- The rod is both lever and lock of a hand valve: pull 4 mm, swing, let go.
- Datum: the stem axis, x toward the knob.
- Hub: reamed 10 mm bore from x = 4.5 to 12.4 mm; 15 mm bore from x = -2.96 mm outward on the other side, whose shoulder must end the stroke.
- Fixed sleeve round the hub: 25 mm bore, 31 mm outside, with 7 mm lock holes every 45° on the -x side. Pulled, the rod must clear the bore; released, it must come to rest on the wall.
- Spring: 10.2 mm inside, 12.6 mm outside, pushing the rod toward -x from a floor at x = 4.5 mm. It needs about 11.5 mm of length when locked.
- Ball knob: centre at x = 122 mm, M8 thread 14.5 mm deep, starting 13 mm before the centre.
- Side load 107 N at the knob, locked; now and then a 200 N heave.
- 1,500 a year.

Bending where the rod leaves the hub sets the diameter. At 9.95 mm, 107 N over 110 mm gives 121 MPa, and a 200 N heave about 227 MPa. That calls for cold-drawn 304, turned with the tailstock in support.

The tip is 6.5 mm across, 0.5 mm under its hole, with a 1.5 mm round to find it. At 4.4 mm long it passes through the sleeve's wall when locked, and a 4 mm pull brings it about 0.5 mm inside the bore. Under 13 N m it bends to less than 100 MPa.

The collar does three jobs. Its 10 mm face rests on the sleeve's wall either side of the hole; a cone behind the face clears the curved bore. Its 14.95 mm outside is the second guide. Its 4.5 mm length leaves 4 mm to the hub's shoulder and 11.5 mm for the spring.

At the far end a shoulder seats the knob, followed by a 13 mm M8 stud that starts with a thread relief.

The model, in FreeCAD:

```python
"""Pull rod. Along z from the collar's face, with the tip below it."""

from math import sqrt
import FreeCAD as App
import Part
from FreeCAD import Vector

FINE_EDGE = 0.3
SLEEVE_BORE = 25
DETENT_D = 7
COLLAR_BORE = 15
ROD_D, ROD_PLAY, TIP_D, TIP_L, TIP_ROUND = 10, 0.05, DETENT_D - 0.5, 4.4, 1.5
COLLAR_D = COLLAR_BORE - ROD_PLAY
COLLAR_L = 4.5
COLLAR_FACE, COLLAR_CONE = 10, 1.6
COLLAR_X = -sqrt(SLEEVE_BORE**2 - COLLAR_FACE**2) / 2  # the collar's face rests on the sleeve's wall, between the holes
STUD_D = 8
STUD_L = 13
RELIEF_D = 6.4
RELIEF_W = 2.5
STUD_LEAD = 1
KNOB_X = 122
KNOB_SEAT = 13
ROD_L = KNOB_X - KNOB_SEAT - COLLAR_X  # from the collar's face to the shoulder

tip, collar, rod, relief, stud = (d / 2 for d in (TIP_D, COLLAR_D, ROD_D - ROD_PLAY, RELIEF_D, STUD_D))
points = [
    (tip, -TIP_L + TIP_ROUND), (tip, 0), (COLLAR_FACE / 2, 0), (collar, COLLAR_CONE),
    (collar, COLLAR_L - FINE_EDGE), (collar - FINE_EDGE, COLLAR_L),
    (rod, COLLAR_L), (rod, ROD_L), (relief, ROD_L), (relief, ROD_L + RELIEF_W), (stud, ROD_L + RELIEF_W),
    (stud, ROD_L + STUD_L - STUD_LEAD), (stud - STUD_LEAD, ROD_L + STUD_L),
    (0, ROD_L + STUD_L), (0, -TIP_L), (tip - TIP_ROUND, -TIP_L),
]
outline = Part.makePolygon([Vector(x, 0, z) for x, z in points])
bend = TIP_ROUND * (1 - sqrt(0.5))
tip_round = Part.Arc(
    Vector(tip - TIP_ROUND, 0, -TIP_L),
    Vector(tip - bend, 0, -TIP_L + bend),
    Vector(tip, 0, -TIP_L + TIP_ROUND),
).toShape()
section = Part.Face(Part.Wire(outline.Edges + [tip_round]))
pull_rod = section.revolve(Vector(0, 0, 0), Vector(0, 0, 1), 360)

result = pull_rod
Part.show(result)
```
